Two M12 × 1 proximity sensors watch a sheet flag that rides up and down with a vehicle's lift, and they need a holder on the chassis plate. Measured from the lift axis, the flag's outer face runs 119 mm out and the sensors' faces must stand 2 mm beyond it, one 67 mm and the other 117 mm above the plate; each sensor has a 50 mm threaded body with a 6 mm cable end behind it, points inward, weighs 30 g and is held by two 17 mm nuts 4 mm thick. The plate has two M5 threads 124 mm out and 11 mm to each side of the sensors' line, and a chassis rail begins 182 mm out; one holder goes into each of 150 vehicles a year.

An L of 2 mm galvanised sheet does this: laser-cut, one bend, no further coating.

The upright's inner face stands 146 mm out. That is 25 mm behind the sensors' faces, so each is gripped halfway along its 50 mm body and its thread gives room to set the 2 mm gap from either side. The two 12.5 mm holes sit at 67 and 117 mm, and the sheet ends 16 mm above the upper one, at 133 mm.

The foot turns inward, toward the two M5 threads, and is 32 mm long. It lies well below the sensors, and its screws go in from above before the lift's carriage is fitted.

The bracket is 40 mm wide, so a 17 mm nut has at least 10 mm of sheet on each side.

CAD program (build123d, mm):

```python
"""Limit bracket. x = 0 is the upright's inner face, 146 mm out from the lift axis, and +x points outward; z = 0 is the plate's top.
BASE_Z and LIMITS_Z are heights above the floor."""

from build123d import *

SHEET, BEND_R = 2, 2
CLEAR = {3: 3.4, 4: 4.5, 5: 5.5, 6: 6.6, 8: 9}
BASE_Z = 125
BASE_T = 8
BASE_TOP = BASE_Z + BASE_T
FLAG_W = 40
FLAG_SCREWS = 22
SENSOR_D = 12
SENSOR_Y = 146
LIMITS_Z = (200, 250)
TAPE_LEG = 22
LIMIT_HOLES = [(s * FLAG_SCREWS / 2, TAPE_LEG - SENSOR_Y) for s in (-1, 1)]
HALF = SHEET / 2
LIMIT_BRACKET_PATH = [(HALF, LIMITS_Z[1] + 16 - BASE_TOP), (HALF, HALF), (-TAPE_LEG - 10, HALF)]


def strip(path):
    """The section of a bent sheet along its mid-line."""
    with BuildSketch() as section:
        with BuildLine():
            FilletPolyline(*path, radius=BEND_R + HALF)
        trace(line_width=SHEET)
    return Plane.XZ * section.sketch


def holes(points, diameter, plane=Plane.XY, depth=None):
    with Locations([plane * Pos(*point) for point in points]):
        Hole(diameter / 2, depth)


with BuildPart() as bracket:
    extrude(strip(LIMIT_BRACKET_PATH), FLAG_W / 2, both=True)
    holes([(-y - SENSOR_Y, x) for x, y in LIMIT_HOLES], CLEAR[5])
    holes([(0, z - BASE_TOP) for z in LIMITS_Z], SENSOR_D + 0.5, Plane.YZ)

result = bracket.part
```
